At each end of a bumper gripper, a head with three suction cups stands forward and outboard of the last cross bar, and this part carries it and brings it vacuum. Bar and head each have an M25 × 1.5 socket, used 25 mm deep, with an 8 mm lock nut on its face, whose insert seals the thread. The sockets face each other on parallel axes. From the bar's face, the head's face is 349 mm forward and 398 mm outboard. Head, cups and their share of the moulding load it with 60 N in any direction, up to 224 mm in front of the head's face. A gripper has two, so 600 are needed a year.

Since it must both carry and convey air, a tube does both and saves a hose. I take 25 mm S355 tube with a 4 mm wall, whose outside suits the sockets' thread. Its 17 mm bore passes the vacuum freely.

From the bar's face the load is up to 573 mm forward and 398 mm outboard, or 698 mm in a straight line, so 60 N gives 42 Nm. The tube's section modulus is 1,206 mm³, and the stress is 35 MPa. Where a thread is cut, down to about 23 mm, it is 50 MPa, so the wall can spare the thread.

The axes are parallel but offset, which asks for two equal and opposite bends. Each end has 50 mm of straight tube for socket and nut. With that fixed, two bends of 60° at a 60 mm radius and 390 mm of straight between them reach the head. The one radius lets both bends be made on the same tool. Paint keeps rust off.

The model, in CadQuery:

```python
"""Side arm. z = 0 is the tube's end in the bar's socket, 25 mm behind the bar's face; z points forward and x outboard."""

import math
import cadquery as cq

SIDE_ARM_D = 25
CRANK_END, CRANK_R, CRANK_BEND, CRANK_RUN = 50, 60, 60, 390  # the side arms are cranked outward
SIDE_ARM_WALL = 4

bend = math.radians(CRANK_BEND)
bend_step = (CRANK_R * (1 - math.cos(bend)), CRANK_R * math.sin(bend))

path = (
    cq.Workplane("XZ")
    .lineTo(0, CRANK_END)
    .tangentArcPoint(bend_step)
    .line(CRANK_RUN * math.sin(bend), CRANK_RUN * math.cos(bend))
    .tangentArcPoint(bend_step)
    .line(0, CRANK_END)
)

result = (
    cq.Workplane("XY")
    .circle(SIDE_ARM_D / 2)
    .circle(SIDE_ARM_D / 2 - SIDE_ARM_WALL)
    .sweep(path)
)
```
